Inside a boiler's steam drum, twelve upright cans spin the water out of the steam. They need a lid that lets the steam out at the top and keeps the water in.

- The cans are 300 mm outside with a 4 mm wall. They stand in one row, 820 mm apart, with their tops level.
- The row is 400 mm in front of the drum's axis, and the tops are 250 mm above it.
- Water runs round the inside of each can as a film. Steam leaves up the middle.
- All cans together pass 25.3 kg/s of steam at 23 kg/m³.
- A dryer box hangs 420 mm above the drum's axis. The drum's bore is 1,600 mm, and end baffles stand 10,280 mm apart.
- Everything is slid in from the drum's open end.
- Pressure is equal on both faces, at 262 °C.
- Yearly need: 12 lids.

One strip of 6 mm mild steel covers all twelve cans. It is cut flat, with no bending. With equal pressure on both faces, it has little to carry.

Each can gets a 190 mm hole. Its bore is 292 mm, so a 51 mm rim of plate overhangs the wall all round and stops the water film from climbing out with the steam. The holes still add up to 12 × 0.0284 = 0.34 m², so the steam leaves at only 25.3 / (23 × 0.34) = 3.2 m/s.

The strip is 340 mm wide. That leaves a 20 mm ledge outside each can for a fillet weld. It ends 170 mm beyond the last can's centre at either end, which makes it 9,360 mm long. It fits between the end baffles and stays well below the dryer box.

The model, in CadQuery:

```python
"""Cyclone deck. The common lid of the cyclones, with a steam outlet over each.

The origin lies on the first can's axis, level with the cans' tops; X runs along the row and Z points up.
"""

import cadquery as cq

BAFFLE_T = 6
CYCLONES = 12
CYCLONE_PITCH = 820
CYCLONE_NECK = 190
CYCLONE_DECK_W = 340

half = CYCLONE_DECK_W / 2

result = (
    cq.Workplane("XY")
    .moveTo((CYCLONES - 1) * CYCLONE_PITCH / 2, 0)
    .rect((CYCLONES - 1) * CYCLONE_PITCH + 2 * half, CYCLONE_DECK_W)
    .pushPoints([(k * CYCLONE_PITCH, 0) for k in range(CYCLONES)])
    .circle(CYCLONE_NECK / 2)
    .extrude(BAFFLE_T)
)
```
